This is the moving side of a carton gripper on a robot arm. The whole gripper may weigh 5 kg, so every 100 g counts. Heights are from the carton's top, sideways from the centreline; the carton is 255 mm high and 294 mm long.

- A yoke, 82 mm wide, lies against its inner face, the carton's side, from +29 to +93; the grip pulls the jaw away from it, onto the screws. M5 screws: four on an 18.4 mm radius about +69 (top, bottom, left, right), and one at +35.
- An M10×1 air fitting passes through at +36, 50 mm to the right as seen from outside.
- A rubber-faced pad plate, 148 mm wide from −246 to −68, is held by M4 screws: ±11 at −83 and −145; ±66 at −192 and −238; 0 at −238.

It presses with up to 285 N, acting as low as −144, and mustn't touch the layer under the carton. We build 40 a year.

The jaw is a cantilever hanging from the yoke, so it needs most thickness at the top. I mill it from 6061 plate, 180 mm wide and 345 mm tall: 8 mm thick down to −55, then 5 mm. It ends at −252, 3 mm above the layer below.

Solid, it would weigh 1.05 kg. Seven pockets in the inner face, milled to a 2 mm floor, take out 0.36 kg. Between the two columns a spine 50 mm wide stays at full thickness and carries the yoke's and upper pad screws. The last pocket lies between the lowest screws. A 20 mm land between two pockets holds the air fitting's thread.

Just below the yoke the moment is 285 × 0.17 = 48 N m. The pocketed section has about 816 mm³ there, so 59 MPa. The plate is black anodised, with 8 mm corners.

The part in FreeCAD (millimetres):

```python
"""Jaw, lying flat: x is sideways from the centreline, y the height from the carton's top (called z in the names below), and z = 0 the inner face, with z pointing outward."""

import math
import FreeCAD as App
import Part
from FreeCAD import Vector

CARRIAGE = (32, 42, 16)
JAW_WIDTH, JAW_Z, JAW_STEP_Z, JAW_HEAD, JAW_BLADE, JAW_CORNER = 180, (-252, 93), -55, 8, 5, 8
JAW_POCKET_X, JAW_POCKET_WIDTH, JAW_POCKET_ROWS = 55, 60, ((67, 42), (-12, 76), (-133, 94))      # two columns in its inner face; each row's centre and height
JAW_END_POCKET, JAW_POCKET_FLOOR, JAW_POCKET_CORNER = (0, -207, 116, 44), 2, 7      # between the lowest screws: centre and size; floor and corner of all
BASE_PLATE_Z = (5, 13)
YOKE_FOOT = 12
CYLINDER_Z = 69
CYLINDER_HOLES = 26
AIR_ELBOW = (50, 36)
CLEAR = {3: 3.4, 4: 4.5, 5: 5.5, 6: 6.6, 8: 9, 10: 11}


def holes(d, depth, at):
    """Through holes from the inner face, in metal of this depth."""
    over = 0.3      # the tool starts above the face
    return [Part.makeCylinder(d / 2, depth + 2 * over, Vector(x, z, -over)) for x, z in at]


def both(v):
    return (-v, v)


def rounded_plate(xs, ys, corner, thickness):
    """A plate on z = 0 with round corners."""
    plate = Part.makeBox(xs[1] - xs[0], ys[1] - ys[0], thickness, Vector(xs[0], ys[0], 0))
    upright = [e for e in plate.Edges if abs(e.CenterOfMass.z - thickness / 2) < 1e-4]
    return plate.makeFillet(corner, upright)


YOKE_Z = BASE_PLATE_Z[1] + CARRIAGE[2]
DIAMOND = [(CYLINDER_HOLES / 2 ** 0.5 * math.cos(a), CYLINDER_Z + CYLINDER_HOLES / 2 ** 0.5 * math.sin(a)) for a in (0, math.pi / 2, math.pi, -math.pi / 2)]
HEEL_SCREW = (0, YOKE_Z + YOKE_FOOT / 2)
PAD_SCREWS = [(x, z) for x in both(11) for z in (-83, -145)] + [(x, z) for x in both(66) for z in (-192, -238)] + [(0, -238)]


def jaw_holes():
    yoke = holes(CLEAR[5], JAW_HEAD, [*DIAMOND, HEEL_SCREW])
    pad = holes(CLEAR[4], JAW_BLADE, PAD_SCREWS)
    air = holes(10, JAW_HEAD, [AIR_ELBOW])      # tapped through, with a fine pitch
    return yoke + pad + air


def jaw_pockets():
    """They keep clamp and carton within the arm's payload, and leave a spine under the screws."""
    pockets = [(x, z, JAW_POCKET_WIDTH, height) for z, height in JAW_POCKET_ROWS for x in both(JAW_POCKET_X)] + [JAW_END_POCKET]
    tools = []
    for x, z, width, height in pockets:
        depth = (JAW_HEAD if z > JAW_STEP_Z else JAW_BLADE) - JAW_POCKET_FLOOR
        tools.append(rounded_plate((x - width / 2, x + width / 2), (z - height / 2, z + height / 2), JAW_POCKET_CORNER, depth))
    return tools


jaw = rounded_plate(both(JAW_WIDTH / 2), JAW_Z, JAW_CORNER, JAW_HEAD)
step = Part.makeBox(2 * JAW_WIDTH, JAW_STEP_Z - JAW_Z[0] + JAW_CORNER, JAW_HEAD,
                    Vector(-JAW_WIDTH, JAW_Z[0] - JAW_CORNER, JAW_BLADE))
jaw = jaw.cut(step)
jaw = jaw.cut(jaw_pockets() + jaw_holes())

result = jaw.removeSplitter()
Part.show(result)
```
